One upper bay of a machine guard must be closed and must also carry an emergency stop button and a cable entry.
- The bay is 1075 mm wide and 1120 mm high. Gaps round the edge may be 10 mm at most.
- Four tabs with M6 threads stand inside the bay, 517.5 mm either side of its middle and 400 mm above and below it. The panel rests on their outer faces.
- The button needs a 22.5 mm hole, 420 mm below the middle and 200 mm to the right, seen from outside.
- The cable entry has an M50 thread and sits 480 mm above the middle, 487.5 mm to the right, seen from outside.
- People hit the button hard, and the panel mustn't drum or spring.
- It is wiped down daily. Twenty are needed a year.

Mesh would close the bay but offers nothing to clamp a button or a cable entry to, so this is plain sheet: 2 mm stainless 304, laser-cut with all its holes and then folded.

The panel is 1055 mm wide and 1102 mm high, which leaves 10 mm at the sides and 9 mm above and below. The top and bottom edges are folded inward as 30 mm lips. They stiffen the sheet across its width, and the button sits only 130 mm above the lower one. The side edges stay flat, because that is where the tabs lie.

With the lips alone the panel would spring and drum: even if both were rigid, a 100 N push on the button would bend the sheet in by about 3 mm, and nothing would damp the flat field between them. So a hat-shaped stiffener of 2 mm stainless, 60 mm wide over its flanges, 20 mm deep and 1000 mm long, is glued across the inner face 340 mm below the middle, with two-part structural adhesive. It stops just short of the tabs.

The sheet now spans only 210 mm, from the lower lip to the stiffener, and the same push bends it by 0.168 x 100 x 210² / (200,000 x 2³) = 0.5 mm. The stiffener and the sheet under it have a second moment of area of 20,000 mm⁴. Even with the whole push at its middle, the stiffener gives by 100 x 1035³ / (48 x 200,000 x 20,000) = 0.6 mm. That is about 1 mm in all.

Against drumming, a self-adhesive damping mat of 600 x 600 mm lies on the inner face, in the middle of the field above the stiffener, and covers 40% of it. Its face is aluminium foil, which can be wiped.

Four 6.6 mm holes take the M6 screws. The cable entry's hole is 50.5 mm, half a millimetre over its thread.

The part in FreeCAD (millimetres):

```python
"""Upper panel. X points up, Y to the right as seen from outside, and Z into the machine; the origin is the panel's middle, on the face that rests on the tabs."""

import FreeCAD as App
import Part
from FreeCAD import Vector

CLEARANCE = {5: 5.5, 6: 6.6, 8: 9, 10: 11, 12: 13.5, 16: 17.5}


def grid(xs, ys, zs):
    return [Vector(x, y, z) for x in xs for y in ys for z in zs]


def pair(half, middle=0):
    return middle + half, middle - half


CELL_X = 1135
CELL_TOP = 2500
POST, BEAM_H = 120, 80
MID_Z = 1260
BEAM_UNDER = CELL_TOP - BEAM_H
MID_RAIL_LENGTH = CELL_X - POST / 2
MESH_FRAME = 20
PANEL_GAP = 10
SIDE_PANEL = (MID_RAIL_LENGTH - 2 * PANEL_GAP, 1100)
SIDE_TAB_Z = 400
PLAIN_T, PLAIN_LIP = 2, 28

# Folded sheets: path, thickness, inner bend radius, width
PLAIN_PANEL = ([(-SIDE_PANEL[1] / 2, PLAIN_LIP), (-SIDE_PANEL[1] / 2, -PLAIN_T / 2), (SIDE_PANEL[1] / 2, -PLAIN_T / 2), (SIDE_PANEL[1] / 2, PLAIN_LIP)], PLAIN_T, 2, SIDE_PANEL[0])
STIFFENER_X = -340  # above the button, clear of its nut
STIFFENER = ([(STIFFENER_X + x, z) for x, z in ((-30, 1), (-14, 1), (-14, 19), (14, 19), (14, 1), (30, 1))], PLAIN_T, 2, 1000)  # a hat, glued to the inner face; the damping mat above it is left off

# Holes: diameter, places on the outer face
PLAIN_HOLES = (CLEARANCE[6], grid(pair(SIDE_TAB_Z), pair((SIDE_PANEL[0] - MESH_FRAME) / 2), [-PLAIN_T]))
STOP_BUTTON_HOLE = (22.5, [Vector(-420, 200, -PLAIN_T)])  # IEC 60947-5-1, 22 mm
ENTRY_D, ENTRY_X, ENTRY_Z = 50, 1085, 2340  # M50 x 1.5; its place from the machine's middle and from the floor
ENTRY_HOLE = (ENTRY_D + 0.5, [Vector(ENTRY_Z - MID_Z - (BEAM_UNDER - MID_Z + BEAM_H / 2) / 2, ENTRY_X - (CELL_X + POST / 2) / 2, -PLAIN_T)])


def drill(shape, *tables):
    """Cuts tables of holes through the sheet."""
    tools = [Part.makeCylinder(d / 2, PLAIN_T, p) for d, places in tables for p in places]
    return shape.cut(Part.makeCompound(tools))


def fold(path, t, r, width):
    """Folded sheet with square bends: its path is the middle of the metal in XZ, and its width lies along Y."""
    points = [Vector(x, -width / 2, z) for x, z in path]
    bend = r + t / 2

    def side(direction):
        return direction.cross(Vector(0, 1, 0)) * (t / 2)

    # Along one side of the metal, then back along the other
    edges = []
    last = points[0] - side((points[1] - points[0]).normalize())
    for run in (points, points[::-1]):
        ways = [(b - a).normalize() for a, b in zip(run, run[1:])]
        start = run[0] + side(ways[0])
        edges.append(Part.LineSegment(last, start).toShape())
        last = start
        for corner, u, v in zip(run[1:-1], ways, ways[1:]):
            center = corner - u * bend + v * bend
            a = corner - u * bend + side(u)
            b = corner + v * bend + side(v)
            middle = center + (u - v).normalize() * (a - center).Length
            edges.append(Part.LineSegment(last, a).toShape())
            edges.append(Part.Arc(a, middle, b).toShape())
            last = b
        end = run[-1] + side(ways[-1])
        edges.append(Part.LineSegment(last, end).toShape())
        last = end
    return Part.Face(Part.Wire(edges)).extrude(Vector(0, width, 0))


def make_upper_panel():
    """The panel and its glued stiffener as one."""
    panel = fold(*PLAIN_PANEL).fuse(fold(*STIFFENER)).removeSplitter()
    return drill(panel, PLAIN_HOLES, STOP_BUTTON_HOLE, ENTRY_HOLE)


result = make_upper_panel()
Part.show(result)
```
